- In a robot joint, thin leads leave a turning cable tube and plug into a fixed circuit board. This part holds them in between, so that the twist never pulls at the plugs.
- Datum: the joint's axis on the board's rear face; angles about the axis, mm.
- Board screws: M3 on a 46 circle at 60° and 300° may be used, with 6 mm sleeves, 12 high, on them.
- Turning parts: cable tube up to 20 across; a magnet ring, 36 across. Both reach 6.4 above the board.
- Leads to hold: one of 1.5 mm to the socket at 143°; in five of the six joints also a 3 mm bus lead to the one at 217° or 263°. The sockets stand at radius 25. Cable ties are 1.8 wide.
- It must come off without unplugging or cutting the harness, which runs through the middle.
- Six joints in each robot, so 720 a year.

A flat piece is enough, because the sleeves already lift it 5.6 mm over the turning ring. It is routed and drilled from 2 mm phenolic laminate, which can't short the board if a screw works loose. A laser would char the edges, and char conducts. The cutter's small radius in the corners beside the arms does no harm, as nothing fits there.

The plate is a C: an arc 7 mm wide at radius 14, from 60° round to 300°. Its inner edge lies at radius 10.5, but the arms' round ends come in to 10, which is the largest tube's own radius. They clear the tube because it ends 5.6 mm below the plate. At both ends an arm, 8 mm wide, reaches out to the screws, with 3.4 mm holes. The open side is about 16 mm wide, and the cables slip out through it a few at a time.

Three pairs of 2.4 mm holes lie in line with the sockets at 143°, 217° and 263°. Each pair is 4.8 mm apart, so a tie goes down one hole, up the other and over the lead. One plate thus serves every joint, whichever way the bus runs. Beside each hole 2 mm or more of laminate remains.

The part in build123d (millimetres):

```python
"""Lead plate."""

import math
from functools import cache
from build123d import *

BOARD_PCD = 46
BOARD_PLUGS = {"brake": 97, "sensor": 143, "bus out": 217, "bus in": 263, "lamp": 39}
LEAD_PLATE_R = 14
LEAD_PLATE_W = 7
LEAD_PLATE_T = 2
LEAD_PLATE_ENDS = (60, 300)
LEAD_TIE_SPAN = 4.8
LEAD_TIE_HOLE = 2.4
CLEAR = {3: 3.4, 4: 4.5, 5: 5.5, 6: 6.6, 8: 9, 10: 11, 12: 13.5}


def polar(radius, angle):
    return radius * math.cos(math.radians(angle)), radius * math.sin(math.radians(angle))


def pierce(plane, points, d, reach=12):
    """Cuts round holes through the sheet that lies on that plane."""
    add([Solid.make_cylinder(d / 2, 2 * reach).moved(plane.location * Pos(*p, -reach)) for p in points], mode=Mode.SUBTRACT)


LEAD_PLATE_HOLES = [polar(BOARD_PCD / 2, angle) for angle in LEAD_PLATE_ENDS]


def lead_tie_at(plug):
    """On the lead plate, in line with one of the board's sockets."""
    return Rot(0, 0, BOARD_PLUGS[plug]) * Pos(LEAD_PLATE_R, 0)


@cache
def make_lead_plate():
    """The leads that come out of the tube are tied to it, so that a joint's twist never reaches their plugs. It is open at one side, to slip off the harness.
    z = 0 is its face on the sleeves, 12 above the datum on the board, and z points away from the board."""
    first, last = LEAD_PLATE_ENDS
    with BuildPart() as part:
        with BuildSketch():
            SlotArc(Edge.make_circle(LEAD_PLATE_R, start_angle=first, end_angle=last), LEAD_PLATE_W)
            for angle in LEAD_PLATE_ENDS:
                with Locations(polar((LEAD_PLATE_R + BOARD_PCD / 2) / 2, angle)):
                    SlotCenterToCenter(BOARD_PCD / 2 - LEAD_PLATE_R, LEAD_PLATE_W + 1, rotation=angle)
        extrude(amount=LEAD_PLATE_T)
        pierce(Plane.XY, LEAD_PLATE_HOLES, CLEAR[3])
        for plug in ("sensor", "bus out", "bus in"):
            pierce(Plane(lead_tie_at(plug)), [(0, side * LEAD_TIE_SPAN / 2) for side in (-1, 1)], LEAD_TIE_HOLE)
    return part.part


result = make_lead_plate()
```
